This is the sticky layer that joins a clear polyester film to the top of a PCR plate and seals each well. The film is 137.5 x 80 mm, and all positions are from its centre. It comes off a web that runs parallel to its 80 mm side, and is cut straight across.

Plate tops are 122.5 to 124.5 mm long and at least 80.5 mm wide. Outer well centres span 99 x 63 mm (96 wells) or 103.5 x 67.5 mm (384 wells, pitch 4.5 mm). Users place the film to within 2 mm, and the layer can sit 0.5 mm off along the film's length. It must never hang over the plate's short ends. Leave at least 9 mm of film bare at each end for fingers.

There is 0.08 mm of height for it. It works from -20 °C to a lid at 105 °C, in contact with water vapour, and must peel off polypropylene cleanly. Samples are viewed through it. Yearly need: 5,000,000.

Length comes from the shortest plate top: 122.5 mm less 2.5 mm of placing and coating error at each end gives 117.5 mm. That leaves 10 mm of bare film at both ends, and the layer reaches 7 mm past the outer 384-well centres.

Across the film it runs the full 80 mm. The web travels in that direction, so the layer can be one continuous lane, and a single straight die cut parts it together with the film. Stopping short of the edges would mean separate patches timed to the cut. It reaches 6.25 mm past the outer 384-well centres, or 4.25 mm with the film 2 mm off. A mouth can reach 2.25 mm at most.

The material is a clear, crosslinked acrylic, a soft rubbery adhesive rated from -20 to 120 °C. Crosslinking keeps it from softening under the lid and helps it come away whole. It is 0.055 mm thick, inside the 0.08 mm allowed.

The part in build123d (millimetres):

```python
"""Adhesive. The lane between the tabs, which stays on the film and seals on the well rims."""

from build123d import *

SHEET_L = 137.5
SHEET_W = 80  # spans the 63 of 96 wells and the 67.5 of 384 wells on an ANSI/SLAS plate
TAB_L = 10  # the dry grip at each end
ADHESIVE_L = SHEET_L - 2 * TAB_L  # spans the 99 of 96 wells and the 103.5 of 384 wells
ADHESIVE_T = 0.055
length = ADHESIVE_L
thickness = ADHESIVE_T

with BuildPart() as layer:
    with BuildSketch():
        Rectangle(SHEET_W, length)
    extrude(amount=thickness)

result = layer.part
```
